A servo motor hangs on the front of an aluminium plate and slides 5 mm either way to tension a belt. Its four M8 screws pass through slots in the plate. Behind the plate, two identical bars must give these screws their threads and slide along with them.

Take the motor's axis at mid-slide as origin, x along the slide. One bar serves the screws at (±51.27, 51.27); the other is turned half round. The plate has M4 threads at (±32, 59), whose screws keep the bar from dropping while the motor is off.

The plate's central opening is 110.1 mm wide, with its end arcs centred at x = ±5. It must stay free at every position, since the motor's pulley goes in through it. A cover behind the plate leaves each bar a room from 41.5 to 63.5 mm off the axis, and 66.5 mm either way along the slide.

Each M8 clamps with about 15 kN. Make 800 a year.

The thread decides the thickness. At 8 mm, steel C45 gives an M8 screw more thread than a standard nut, which is 6.8 mm high, so it holds 15 kN and repeated loosening.

The bar is 122 mm long and reaches from 42 to 63 mm off the motor's axis. Its inner edge follows the opening. Since bar and opening shift 5 mm against each other either way, the cut-out is drawn for 10 mm each way and 0.5 mm clearance. That leaves 7.4 mm of bar at the middle and nearly full width round the M8 threads.

Two slots, 4.5 mm wide with 10 mm of travel, run over the M4 screws. These are only eased while the motor slides. Outside each slot 1.75 mm of wall remains, enough because the M4 screws merely carry the bar.

Outline, slots and threads are milled from one zero. The outer corners are rounded 4 mm.

The part in CadQuery (millimetres):

```python
"""Motor nut bar."""

import math
import cadquery as cq

CLEAR = {3: 3.4, 4: 4.5, 5: 5.5, 6: 6.6, 8: 9, 10: 11}  # clearance holes
HOUSING_H = 132
SEAT_D = 110.1
SEAT_SLIDE = 10
MOTOR_PCD, MOTOR_M = 145, 8
BAR_L, BAR_FROM, BAR_TO, BAR_T, BAR_R = 122, 42, 63, 8, 4  # a steel bar behind each pair of slots takes the motor's M8x40 screws; from and to its axis
BAR_M = 4
BAR_SCREW_PITCH = 64
BAR_PLAY = 0.5
COVER_EDGE = 7
AXIS_Z = HOUSING_H / 2
MOTOR_HOLES = [(i * MOTOR_PCD / math.sqrt(8), j * MOTOR_PCD / math.sqrt(8)) for i, j in ((1, 1), (-1, 1), (-1, -1), (1, -1))]
BAR_SLOTS = [(i * BAR_SCREW_PITCH / 2, AXIS_Z - COVER_EDGE) for i in (1, -1)]


def bar_outline():
    """A nut bar, about the motor's axis; it stays clear of the seat wherever it slides."""
    seat_d = SEAT_D + 2 * BAR_PLAY
    return (
        cq.Workplane("XY")
        .moveTo(0, (BAR_FROM + BAR_TO) / 2)
        .rect(BAR_L, BAR_TO - BAR_FROM)
        .extrude(-BAR_T)
        .pushPoints([(0, 0)])
        .slot2D(2 * SEAT_SLIDE + seat_d, seat_d)
        .cutBlind(-BAR_T)
        .edges("|Z")
        .filter(lambda e: abs(e.Center().x) > SEAT_SLIDE + 1)
        .fillet(BAR_R)
    )


result = (
    bar_outline()
    .pushPoints(MOTOR_HOLES[:2])
    .hole(MOTOR_M)
    .pushPoints(BAR_SLOTS)
    .slot2D(SEAT_SLIDE + CLEAR[BAR_M], CLEAR[BAR_M])
    .cutBlind(-BAR_T)
)
```
